Back wall of a welded steel cabinet on a floor machine. Datum: floor level and the machine's middle.

- It fits between side walls 336 mm apart, under a top whose underside is 758 mm high. Its lower edge is 158 mm high.
- Through it slide a battery (with ears 282 mm wide, from 311 mm up) and a tray of electrics (282 mm wide, up to 668 mm high).
- A frame inside the cabinet has its top at 309 mm.
- A removable cover with a foam seal closes the opening, held by M4 screws that nobody can reach from inside.
- A charge socket for a 22 mm panel hole, 30 mm across outside, stays usable with the cover on.
- An M18 distance sensor looks rearward, low down. A cross tube just inside has its underside at 191 mm.
- Splashed water and dust must stay out.
- 60 a year.

The opening comes first. I make it 288 mm wide, 3 mm clear of battery and tray on each side, and 394 mm high, from 309 to 703 mm. Its lower edge is level with the inner frame, so nothing catches as the battery slides out.

That leaves 24 mm of wall at each side, just enough for a seal. The panel is flat 2 mm DC01, 336 × 600 mm, laser cut and welded in at its sides and top, which also stiffens it. No bends are needed.

Ten 5.4 mm holes for M4 clinch nuts stand 13 mm outside the opening. Clinch nuts give a full thread in thin sheet without access from behind.

The charge socket's 22.3 mm hole is at 742 mm, where its 30 mm body fits between the cover and the top. The sensor's 18.5 mm hole is at 178 mm, so its barrel passes 4 mm under the cross tube.

The model, in CadQuery:

```python
"""Rear panel, lying flat on its inner face: x = 0 is the machine's middle, and y is the height above the floor."""

import cadquery as cq

SIDES = (-1, 1)
SWITCH_HOLE = 22.3
CLINCH = {4: (5.4, 7.9, 2), 6: (8.7, 11, 4)}  # self-clinching nuts: hole, body, height
CAB_HALF = 170
CAB_TOP = 760
SHEET = 2
CAB_INSIDE = CAB_HALF - SHEET
TAIL_Z = 158
RANGER_THREAD = 18
REAR_RANGER_AT = (0, 178)
CHARGE_AT = (18, 742)
OPENING_HALF = 144
OPENING_Z0 = 309
OPENING_Z1 = 703
LID_SCREW_OFF = 13
LID_ROWS = [OPENING_Z0 - LID_SCREW_OFF + k * (OPENING_Z1 - OPENING_Z0 + 2 * LID_SCREW_OFF) / 3 for k in range(4)]
LID_SCREWS = [(s * (OPENING_HALF + LID_SCREW_OFF), z) for s in SIDES for z in LID_ROWS] + [(0, LID_ROWS[0]), (0, LID_ROWS[-1])]

opening = (
    cq.Workplane("XY")
    .moveTo(0, (OPENING_Z0 + OPENING_Z1) / 2)
    .rect(2 * OPENING_HALF, OPENING_Z1 - OPENING_Z0)
    .extrude(SHEET)
    .edges("|Z")
    .fillet(4)
)

result = (
    cq.Workplane("XY")
    .moveTo(0, (TAIL_Z + CAB_TOP - SHEET) / 2)
    .rect(2 * CAB_INSIDE, CAB_TOP - SHEET - TAIL_Z)
    .extrude(SHEET)
    .cut(opening)
    .pushPoints([CHARGE_AT])
    .circle(SWITCH_HOLE / 2)
    .cutBlind(SHEET)
    .pushPoints([REAR_RANGER_AT])
    .circle((RANGER_THREAD + 0.5) / 2)
    .cutBlind(SHEET)
    .pushPoints(LID_SCREWS)
    .circle(CLINCH[4][0] / 2)
    .cutBlind(SHEET)
)
```
